- Dung is thrown up a ramp at 68° to the ground. This part turns it rearward, to the far wall of a container about 340 behind.
- Datum: the ramp's top edge; y runs to the rear, z up.
- Side cheeks: inner faces at x ±401.
- Two stainless steel angles run lengthwise under the cover, whose underside lies at z 142. Their flat legs' undersides lie at z 138. Their upright legs, 4 thick, reach down to z 112 at x 211 to 215 and −183 to −179.
- Dung must not collect in the space between this part and the cover.
- Stones come along at about 3 to 4 m/s.
- Acid, wet, hosed out daily.
- Yearly quantity: 25.

A flat plate would stop the stream and let it drop near the ramp. I let it slide round a curve instead: 180 inside radius, from a slope of 45° to one of 10°. The dung leaves almost level, toward the rear wall.

The sheet is 304 stainless, 1.5 mm, laser-cut, folded at the front edge and rolled. It spans the 802 between the cheeks and is welded to them. But the slots for the angles cut the curve through to its rear edge. Held by the cheeks alone, its middle 389 would hang only from the strip ahead of the slots, and stones could bend them up and crack the slots' ends. So the sheet is also welded to both angles' upright legs, from below: on both sides of each leg, along the 65 or so where it stands in the curve.

The curved part starts at y −38, z 74 and ends at y 72, z 133, below the angles' flat legs. From its front edge a flange rises 63 to z 137. It keeps most of the dung out of the space above, where it would otherwise settle. It does not seal it: 5 stay open between the flange and the cover, and 7 over the curve's rear edge, so some slop gets in.

Two slots, 5 wide, let the upright legs through with 0.5 on each side. In the curve they start at y 5, just ahead of where the legs come through it, at about y 8. Slots along the whole curve, from y −30, would leave two holes 5 wide and about 48 long, which let dung into the space above. The weld closes the gap of 1 to 2 that stays under each leg at the slot's end. Slop in that space runs down to the fold, so a notch 10 by 10 goes through the fold at each cheek, and the daily hosing carries the slop out there.

CAD program (CadQuery, mm):

```python
"""Deflector. Turns the thrown dung rearward, so that it flies to the far half of the container; a flange shields the room above it.
The origin lies on the floor under the robot's drive axle; the brief's datum, the ramp's top edge, is at y -758, z 245 here."""

from math import cos, radians, sin
import cadquery as cq


def polar(centre, radius, angle):
    """The point at that radius and angle from centre."""
    return centre[0] + radius * cos(radians(angle)), centre[1] + radius * sin(radians(angle))


SIDES = (1, -1)  # left, right
CHEEK_X = 401
HOOD_Z = 387
RAIL_X, RAIL, RAIL_T = 197, 30, 4
DEFLECTOR, DEFLECTOR_R, DEFLECTOR_SLOPES, DEFLECTOR_T = (-660, 200), 180, (45, 10), 1.5
SLOT_SLOPE = 31  # the curve's slope where its slots start, just ahead of where the rails' legs come through
DRAIN_W, DRAIN_R = 10, 14  # notches in the fold: width, and reach from the fold's sharp corner

RAIL_GAUGE = 18  # from the angle's heel to its bolts
RAIL_HEELS = [s * RAIL_X + RAIL_GAUGE for s in SIDES]

(steep, flat), t, top = DEFLECTOR_SLOPES, DEFLECTOR_T, HOOD_Z - RAIL_T - 1
middle = (steep + flat) / 2
fold = polar(polar(DEFLECTOR, DEFLECTOR_R, 90 + steep), 12, steep + 180)  # the fold's sharp corner
bend = polar(fold, 2 * t / sin(radians(90 - steep) / 2), (90 + steep) / 2)  # the centre of the fold's radii
bend_end = 270 + steep
bend_middle = (180 + bend_end) / 2
lip = polar(polar(DEFLECTOR, DEFLECTOR_R, 90 + flat), 5, flat)

result = (
    cq.Workplane("YZ", origin=(-CHEEK_X, 0, 0))
    .moveTo(fold[0], top)
    .lineTo(*polar(bend, 2 * t, 180))
    .threePointArc(polar(bend, 2 * t, bend_middle), polar(bend, 2 * t, bend_end))
    .lineTo(*polar(DEFLECTOR, DEFLECTOR_R, 90 + steep))
    .threePointArc(polar(DEFLECTOR, DEFLECTOR_R, 90 + middle), polar(DEFLECTOR, DEFLECTOR_R, 90 + flat))
    .lineTo(*lip)
    .lineTo(*polar(lip, t, 90 + flat))
    .lineTo(*polar(DEFLECTOR, DEFLECTOR_R + t, 90 + flat))
    .threePointArc(polar(DEFLECTOR, DEFLECTOR_R + t, 90 + middle), polar(DEFLECTOR, DEFLECTOR_R + t, 90 + steep))
    .lineTo(*polar(bend, t, bend_end))
    .threePointArc(polar(bend, t, bend_middle), polar(bend, t, 180))
    .lineTo(fold[0] + t, top)
    .close()
    .extrude(2 * CHEEK_X)
)

for heel in RAIL_HEELS:  # slots for the rails' upright legs, which are welded in from below
    slots = (
        cq.Workplane("YZ", origin=(heel + 0.5, 0, 0))
        .polyline([
            DEFLECTOR,
            polar(DEFLECTOR, DEFLECTOR_R + RAIL, 90 + flat / 2),
            polar(DEFLECTOR, DEFLECTOR_R + RAIL, 90 + steep / 2),
            polar(DEFLECTOR, DEFLECTOR_R + 2 * t, 90 + SLOT_SLOPE),
        ])
        .close()
        .moveTo(fold[0], HOOD_Z)
        .rect(4 * t, 2 * (RAIL + 1))
        .extrude(-RAIL_T - 1)
    )
    result = result.cut(slots)

for s in SIDES:  # a notch at each cheek drains the room above
    notch = cq.Workplane("YZ", origin=(s * CHEEK_X, 0, 0)).moveTo(*fold).circle(DRAIN_R).extrude(-s * DRAIN_W)
    result = result.cut(notch)
```
